Four of these, 80,000 a year, go on the ends of an inversion table's two floor tubes and are the only parts to touch the floor, which they must not mark or slide on. Each fits a 50 mm round steel tube; measured from the tube's end, a 40 mm deep, 30 mm wide leg is welded on top with its outer face 7 mm in, and a weld bead runs round it. The legs lean 32° from vertical on one tube and 36° on the other, the same part must serve both, and each end may carry 830 N in a dry room.

The cap has to grip the tube, clear the leg and keep steel off the floor. I mould it in TPE, which is soft enough to grip a hard floor and to stretch over the tube.

It is a cup 38 mm long with walls and end about 3 mm thick. The bore narrows to 49.3 mm at the closed end, so it tightens as it is pushed on. The outside tapers slightly for release from the mould.

The upper side is cut away from 4 mm inside the tube's end. This leaves 3 mm to the leg's outer face and at least 2 mm on each side for the weld. The cut widens towards the mouth, so the cap slides past the leg.

The outside is round and the cut stays in the half that faces the leg. The cap therefore rests on full wall at either lean, and one mould serves all four ends. A 3 mm radius softens the outer edge.

The model, in FreeCAD:

```python
"""Floor cap. The tube's end is at z = 0."""

import math

import FreeCAD as App
import Part
from FreeCAD import Vector

PLUG_GRIP = 0.7
LEG_Y = 325
LEG_D, LEG_W = 40, 30
FLOOR_D = 50
FLOOR_L = 694
CAP_WALL, CAP_L = 3, 38
FLOOR_Z = FLOOR_D / 2 + CAP_WALL


def cap_notch():
    """Room for the leg and its weld, on the cap's +y side."""
    top = LEG_Y + LEG_W / 2 + 3 - FLOOR_L / 2
    half_bottom = (LEG_D + 8) / 2
    half_top = half_bottom - CAP_L / math.tan(math.radians(87))
    outline = Part.makePolygon([
        Vector(-half_bottom, 0, top - CAP_L),
        Vector(half_bottom, 0, top - CAP_L),
        Vector(half_top, 0, top),
        Vector(-half_top, 0, top),
        Vector(-half_bottom, 0, top - CAP_L),
    ])
    return Part.Face(outline).extrude(Vector(0, FLOOR_D, 0))


bore, depth = (FLOOR_D - PLUG_GRIP) / 2, CAP_L - CAP_WALL
cap = Part.makeCone(FLOOR_Z, FLOOR_Z - 0.4, CAP_L, Vector(0, 0, -depth))
top_edges = [e for e in cap.Edges if e.BoundBox.ZMin > 0]
cap = cap.makeFillet(CAP_WALL, top_edges)
cap = cap.cut(Part.makeCone(FLOOR_D / 2, bore, depth, Vector(0, 0, -depth)))
cap = cap.cut(cap_notch())

result = cap
Part.show(result)
```
